This part forms the front and both sides of an outdoor wall-hung transformer's enclosure, 3,000 a year. Heights are from the unit's underside and depths from its centre, rear positive: a hat-shaped back fits between the sides, its webs 182 mm apart over their outer faces, its panel's outer face at 79.5 and its flange bends starting at 88.5, with a cap above whose skirt is 186 × 160 mm inside, reaches down to 261 and has its underside at 275.7. Two bottom covers, also 186 × 160 mm inside their lips, have their floor at 1.5 and lips up to 13, and are held by M4 screws at height 8.6, one at the middle of the front and one on each side at depth 40. Resin fills the enclosure above 85 and holds a load of about 240 N, and two 3/4 in conduits (28.2 mm openings, fittings up to 40 mm across) must be able to enter on each of the three sides.

The part must be a tight wall for the resin and a conduit box below it. I fold it as one U from 1.52 mm DC01, turret punched first, so the front corners need no weld. To the back's panel it is 185 × 159 mm outside, which leaves 0.5 mm a side in cap and covers. The legs run on to 88.5, tight along the back's webs, and give a long lap to weld. Their top rear corners are notched from 261 up to make room for the cap's rear skirt.

Six knockouts sit at height 33: the lips end at 13 and a 40 mm fitting needs 20 more. They stay well below the resin. Six dimples at height 157 stand 1.5 mm inward and key the resin. Its bond sees only 240 N over about 94,000 mm², or 0.003 MPa, so they are a second hold. The three 4.5 mm holes clear the M4 screws, with weld nuts behind.

The model, in OpenSCAD:

```openscad
// Case.

$fn = 96;

T = 1.52;  // 16 gauge steel
CAP_T = 2.28;  // the cap's, 13 gauge
BEND_R = 1.5;  // inside radius of every bend
WIDTH = 185;  // over the walls
DEPTH = 159;
HEIGHT = 278;  // to the top of the cap
SEAT = 0.4;  // the walls' edges seat in the bends of cap and bottom covers
FOOT = T + SEAT;
TOP = HEIGHT - CAP_T - SEAT;
STANDOFF = 12;
SKIRT = 17;
FLANGE_TOP = HEIGHT - SKIRT;  // the cap's rear skirt stands on the back's webs
FRONT_X = 46.5;  // columns of knockouts and dimples
SIDE_Y = 40;
KNOCKOUT_D = 28.2;  // 3/4 in conduit, NEMA 250
KNOCKOUT_Z = 33;
KNOCKOUT_H = 0.8;
DIMPLE_D = 4;
DIMPLE_Z = 157;
DIMPLE_H = 1.5;
SIDE_END = DEPTH / 2 + STANDOFF - T - BEND_R;  // the side walls lie tight on the back's webs, up to the bends of the flanges
SCREW_Z = 8.6;
CLEAR_D = 4.5;
eps = 0.01;

// outer faces: z inward, y down
module front() translate([0, -DEPTH / 2, 0]) rotate([-90, 0, 0]) children();
module left() translate([-WIDTH / 2, 0, 0]) rotate([-90, 0, -90]) children();
module right() translate([WIDTH / 2, 0, 0]) rotate([-90, 0, 90]) children();  // like the left

module screw_places() {
    front() translate([0, -SCREW_Z, 0]) children();
    left() translate([-SIDE_Y, -SCREW_Z, 0]) children();
    right() translate([SIDE_Y, -SCREW_Z, 0]) children();
}

// Two places on each of the three walls.
module on_walls(z) {
    for (side = [-1, 1]) {
        front() translate([side * FRONT_X, -z, 0]) children();
        left() translate([side * SIDE_Y, -z, 0]) children();
        right() translate([side * SIDE_Y, -z, 0]) children();
    }
}

// Rectangle on the x axis with its two lower corners rounded.
module round_bottom(width, height, r) {
    hull() {
        for (side = [-1, 1])
            translate([side * (width / 2 - r), r]) circle(r);
        translate([-width / 2, r]) square([width, height - r]);
    }
}

// Section of a sheet of thickness t, bent to a channel.
module channel(width, height, t) {
    difference() {
        round_bottom(width, height, BEND_R + t);
        translate([0, t]) round_bottom(width - 2 * t, height - t + eps, BEND_R);
    }
}

// The 45 degree cone runs on by eps below its base.
module dimple() {
    translate([0, 0, -eps])
        cylinder(h = DIMPLE_H + eps, r1 = DIMPLE_D / 2 + DIMPLE_H + eps, r2 = DIMPLE_D / 2);
}

module case() {
    difference() {
        union() {
            difference() {
                translate([0, -DEPTH / 2, FOOT])
                    linear_extrude(TOP - FOOT)
                        channel(WIDTH, DEPTH / 2 + SIDE_END, T);
                // room for the cap's rear skirt
                translate([-WIDTH / 2 - eps, DEPTH / 2, FLANGE_TOP])
                    cube([WIDTH + 2 * eps, STANDOFF, SKIRT]);
            }
            on_walls(KNOCKOUT_Z)
                translate([0, 0, KNOCKOUT_H]) cylinder(h = T, d = KNOCKOUT_D);
            on_walls(DIMPLE_Z)
                translate([0, 0, T]) dimple();
        }
        on_walls(KNOCKOUT_Z)
            translate([0, 0, -eps]) cylinder(h = KNOCKOUT_H + eps, d = KNOCKOUT_D);
        on_walls(DIMPLE_Z)
            dimple();
        screw_places()
            translate([0, 0, -eps]) cylinder(h = T + 2 * eps, d = CLEAR_D);
    }
}

case();
```
